Fuel reaches our carburettor through a soft tube of 2 mm bore. Design the fitting that passes it into the needle holder from the side, at any angle that the user likes, clear of the air intake and the throttle's return spring.

The holder has a 4 mm stem that goes through the fitting, and a 7 mm hexagon that clamps it. Soft washers, 7 mm outside and 4.1 mm inside, seal above and below. Measured up from the lower washer, the stem is waisted to 3.2 mm from 0.2 to 4.3 mm, with a 1.2 mm hole into it at 2.5 mm. The air intake is 14.6 mm across, and its axis is 13.1 mm from the stem's. The return spring passes about 5 mm from the stem's axis and reaches 1.6 mm above the lower washer.

The tube is pushed on by hand and must stay on without a clip, at about 0.1 bar, on a vibrating engine. The fuel is methanol with nitromethane and oil. Quantity: 20,000 a year.

Because the stem's waist forms a ring of fuel, the fitting can point anywhere and still meet the stem's hole. It must be clamped pointing away from the air intake and the return spring: the nipple is long enough to foul both, and a fouled spring may not close the throttle. It only has to cover the waist and seal at both faces.

It is brass C360, turned along its nipple as an 8 mm ball with a stem. Two flats 5 mm apart cover the waist, which ends at 4.3 mm, and centre the fuel hole at 2.5 mm. A 4.1 mm cross bore passes the holder and leaves a sealing ring about 1.1 mm wide on each flat.

The nipple ends 11.5 mm from the bore's axis. Its tip is 1.9 mm, to enter the tube's 2 mm bore; a 2.6 mm tip would be 0.6 mm too wide, and would butt against the tube's end. That leaves a 0.35 mm wall round the fuel hole. From there it widens to a 3.6 mm barb; behind that it drops to 3 mm, where the stretched tube closes in and holds. A 1.2 mm hole runs down the middle and matches the stem's.

CAD program (FreeCAD, mm):

```python
"""Fuel banjo, drawn with its nipple up z.

The holder's stem runs along x, and the origin is in the middle of the cross bore, 2.5 mm from each washer.
"""

from math import sqrt
import FreeCAD as App
import Part
from FreeCAD import Vector

BANJO_D = 8
BANJO_H = 5
BANJO_BORE = 4.1
NIPPLE_END = 11.5
FEED_D = 1.2


def on_ball(d, chord, centre=0, side=1):
    """The point of a turned outline where a ball of diameter d is chord across."""
    return Vector(chord / 2, 0, centre + side * sqrt(d * d - chord * chord) / 2)


# turned ball and nipple
ball_top = on_ball(BANJO_D, 3)
ball_bottom = on_ball(BANJO_D, 3, 0, -1)
outline = Part.makePolygon([
    ball_bottom,
    Vector(0, 0, ball_bottom.z),
    Vector(0, 0, NIPPLE_END),
    Vector(1.9 / 2, 0, NIPPLE_END),  # enters the tube's 2 mm bore
    Vector(3.6 / 2, 0, NIPPLE_END - 3.4),
    Vector(3.6 / 2, 0, NIPPLE_END - 3.8),
    Vector(3 / 2, 0, NIPPLE_END - 4.2),
    ball_top,
])
ball = Part.Arc(ball_top, Vector(BANJO_D / 2, 0, 0), ball_bottom).toShape()
profile = Part.Face(Part.Wire(outline.Edges + [ball]))
banjo = profile.revolve(Vector(0, 0, 0), Vector(0, 0, 1), 360)

# two flats, cross bore and feed
flats = Part.makeBox(BANJO_H, 40, 40, Vector(-BANJO_H / 2, -20, -20))
bore = Part.makeCylinder(BANJO_BORE / 2, 2 * BANJO_H, Vector(-BANJO_H, 0, 0), Vector(1, 0, 0))
feed = Part.makeCylinder(FEED_D / 2, NIPPLE_END)

result = banjo.common(flats).cut(bore).cut(feed)
Part.show(result)
```
